The upper hand holds a tamper by this part, which also houses the air valve at up to 6.9 bar and takes a 250 N pull in any direction; we need 400 a year for wet outdoor work. Distances run along the axis from the end of the 45 mm handle tube, which has an M39 x 1.5 thread to 52 mm deep and a recess 40 mm wide and 5 mm deep for a 36 x 2.5 mm O-ring. A 12 mm thick lever, reaching from 2 to 196 mm, turns on an 8 x 40 mm pin at 16 mm, 32 mm above the axis, and must land 11 mm above the axis when squeezed and 21.5 mm above it, at its heel, when released; at 46 mm a valve stem crosses the axis, 9.95 mm thick towards the lever, sealing on a 60° cone that opens downwards from a 14 mm throat 10 mm below the axis, and an M22 x 1.5 inlet adapter, 26 mm long, seats 52 mm below the axis.

Hand bar, valve housing, lugs and inlet boss make one light A356 casting. At 400 a year a sand pattern pays and a die doesn't. It parts along the lever's plane, with 2° of draft on the lugs and 3 mm fillets.

The hand's part is 38 mm thick between flanges of 58 mm, which keep the hand in place. A slot 13 wide guides the lever, and its two floors are the lever's stops. Lugs 42 mm across hold the whole pin.

The spigot is threaded for 44 mm, with a 36 mm relief for the O-ring. Pulled sideways at mid-hand it sees 250 × 162 / 4,500 mm³ = 9 MPa.

A 12 mm hole leads air from the valve to the tube. The 10 mm guide, throat and cone are cut in one setting, so the valve closes squarely. The 34 mm inlet boss leaves 6 mm of wall round its thread.

CAD program (CadQuery, mm):

```python
"""Top grip."""

import math
import cadquery as cq

FINE = 1.5  # pitch of the fine threads
TUBE_THREAD = 39
TUBE_RING = (36, 2.5)
VALVE_BODY_D, GRIP_D, GRIP_L, FLANGE_D, SPIGOT_L = 48, 38, 250, 58, 48
GRIP_OUTLINE = [(VALVE_BODY_D, 73, 6), (FLANGE_D, 78, 4), (FLANGE_D, 87, 4), (GRIP_D, 98, 14), (GRIP_D, 226, 14), (FLANGE_D, 238, 4), (FLANGE_D, GRIP_L - 1, 5)]  # (diameter, y, radius), the waist
SPIGOT_RELIEF = (TUBE_RING[0], -4, 0)
PIVOT_Y = 16
PIVOT_Z = 32
PIVOT_D = 8
LUG_R = 9
LUG_W = 42
WEB_W = 36
SLOT_W, HEEL_FLOOR, SLOT_FLOOR, SLOT_FROM, SLOT_TO = 13, 21.5, 11, 64, 210
VALVE_Y, INLET_D, INLET_Z, INLET_THREAD, INLET_TAP_L = 46, 34, -52, 22, 29  # inlet boss, tapped M22 x 1.5
AIR_D, GUIDE_D, GUIDE_Z, THROAT_D, SEAT_Z, SEAT_D, SEAT_ANGLE = 12, 10, 7, 14, -10, 20, 60
DRAFT, CAST_R = 2, 3
STEM_TIP = 28


def seat_z(d):
    """Where the valve's cone has this diameter."""
    return SEAT_Z - (d - THROAT_D) / 2 / math.tan(math.radians(SEAT_ANGLE / 2))


def rounded(rows):
    """Sketches a polygon of (x, y, corner radius)."""
    points = [row[:2] for row in rows]
    sketch = cq.Sketch().polygon(points + points[:1])
    for x, y, radius in rows:
        if radius:
            sketch.reset().vertices(cq.selectors.NearestToPointSelector((x, y, 0))).fillet(radius)
    return sketch.reset()


def drill_point(d):
    return d / 2 / math.tan(math.radians(59))


def make_grip_casting():
    """The grip before it is bored and slotted."""
    relief_d, relief_from, relief_to = SPIGOT_RELIEF
    # the spigot's lead-in and thread relief
    spigot = [(0, -SPIGOT_L, 0), (TUBE_THREAD - 2, -SPIGOT_L, 0), (TUBE_THREAD, -SPIGOT_L + 1, 0), (TUBE_THREAD, relief_from, 0),
              (relief_d, relief_from, 0), (relief_d, relief_to, 0), (VALVE_BODY_D, 0, 0)]
    outline = rounded([(d / 2, y, radius) for d, y, radius in spigot + GRIP_OUTLINE + [(0, GRIP_L, 0)]])
    body = cq.Workplane("XY").placeSketch(outline).revolve()

    web_t = 2 * LUG_R - 3
    web = (
        cq.Workplane("YZ", origin=(0, PIVOT_Y, PIVOT_Z / 2))
        .slot2D(PIVOT_Z + web_t, web_t, 90)
        .extrude(WEB_W / 2, both=True, taper=DRAFT)
    )
    lug = (
        cq.Workplane("YZ", origin=(0, PIVOT_Y, PIVOT_Z))
        .circle(LUG_R)
        .extrude(LUG_W / 2, both=True, taper=DRAFT)
    )
    inlet = cq.Workplane("XY", origin=(0, VALVE_Y, INLET_Z)).circle(INLET_D / 2).extrude(-INLET_Z)

    # the roots of the web and of the inlet boss
    web_root = cq.selectors.BoxSelector((-19, 8, 14), (19, 24, 23))
    inlet_root = cq.selectors.BoxSelector((-17, 29, -25), (17, 63, -16))
    return (
        body.union(web)
        .edges(web_root).fillet(CAST_R)
        .union(lug)
        .union(inlet)
        .edges(inlet_root).fillet(CAST_R)
    )


chamber, cone_z = INLET_THREAD - FINE, seat_z(SEAT_D)
valve = [(INLET_THREAD, INLET_Z), (INLET_THREAD, INLET_Z + INLET_TAP_L), (chamber, INLET_Z + INLET_TAP_L), (chamber, cone_z), (SEAT_D, cone_z),
         (THROAT_D, SEAT_Z), (THROAT_D, GUIDE_Z), (GUIDE_D, GUIDE_Z + drill_point(THROAT_D - GUIDE_D)), (GUIDE_D, STEM_TIP),
         (0, STEM_TIP), (0, INLET_Z)]
valve_bore = (
    cq.Workplane("XZ", origin=(0, VALVE_Y, 0))
    .polyline([(d / 2, z) for d, z in valve])
    .close()
    .revolve()
)
air_bore = cq.Workplane("XZ", origin=(0, -SPIGOT_L, 0)).circle(AIR_D / 2).extrude(-(SPIGOT_L + VALVE_Y))
pivot_bore = cq.Workplane("YZ", origin=(0, PIVOT_Y, PIVOT_Z)).circle(PIVOT_D / 2).extrude(LUG_W, both=True)

grip = make_grip_casting().cut(valve_bore).cut(air_bore).cut(pivot_bore)
for floor, start, end in (HEEL_FLOOR, -SLOT_W, SLOT_FROM + SLOT_W), (SLOT_FLOOR, SLOT_FROM, SLOT_TO):
    slot = (
        cq.Workplane("XY", origin=(0, (start + end) / 2, floor))
        .slot2D(end - start, SLOT_W, 90)
        .extrude(FLANGE_D)
    )
    grip = grip.cut(slot)

result = grip
```
